- Thirteen PTFE-insulated conductors leave the rear end of a turning aluminium tube and twist by up to 180° either way. This part keeps them off the tube's edge.
- Tube end, the datum: 19.99 mm outside, bore 17 mm, reamed to 17.3 mm for the first 6 mm.
- The tube passes through the 22 mm hole of a circuit board, which goes on after this part.
- It must stay put without glue or screws, and go in by hand tool on the bench.
- Dry, indoors, warmed by the motor.
- As much of the bore as possible must stay open for the wires.
- Quantity: 600 a year.

Wires that twist thousands of times need a smooth, rounded mouth. Acetal is slippery and kind to insulation, and at this volume turning it from rod avoids a mould.

The shank is 17.39 mm, so it presses into the 17.3 mm mouth with 0.09 mm of interference. The plastic gives enough for that to go in easily. It is 5 mm long in a 6 mm recess, so the rim seats before the shank touches bottom.

The bore is 15 mm. That leaves 1.2 mm of wall in the shank and costs the wires 2 mm of the tube's bore. Outside the tube a rim 2.5 mm thick covers the metal edge, with a 2 mm radius where the wires bend away. At 19.8 mm the rim stays inside the tube's own outline and clears the board.

The part in CadQuery (millimetres):

```python
"""Large cable bush."""

import cadquery as cq

BREAK = 0.3  # broken edge
BUSH_L, BUSH_WALL, BUSH_RIM, BUSH_EDGE = 5, 1, 2.5, 2  # lines the mouth of the cable tube
BUSH_SEAT, BUSH_PRESS = 0.3, 0.09  # the mouth is reamed so much wider than the bore; interference of the acetal

tube, tube_bore = 20, 17

bore, shank = tube_bore - 2 * BUSH_WALL, tube_bore + BUSH_SEAT + BUSH_PRESS
rim = tube - 0.2

bush = (
    cq.Workplane("XZ")
    .moveTo(bore / 2 + BUSH_EDGE, -BUSH_RIM)
    .lineTo(rim / 2, -BUSH_RIM)
    .lineTo(rim / 2, 0)
    .lineTo(shank / 2, 0)
    .lineTo(shank / 2, BUSH_L - BREAK)
    .lineTo(shank / 2 - BREAK, BUSH_L)
    .lineTo(bore / 2 + BREAK, BUSH_L)
    .lineTo(bore / 2, BUSH_L - BREAK)
    .lineTo(bore / 2, BUSH_EDGE - BUSH_RIM)
    .tangentArcPoint((bore / 2 + BUSH_EDGE, -BUSH_RIM), relative=False)
    .close()
    .revolve(360, (0, 0, 0), (0, 1, 0))
)

result = bush
```
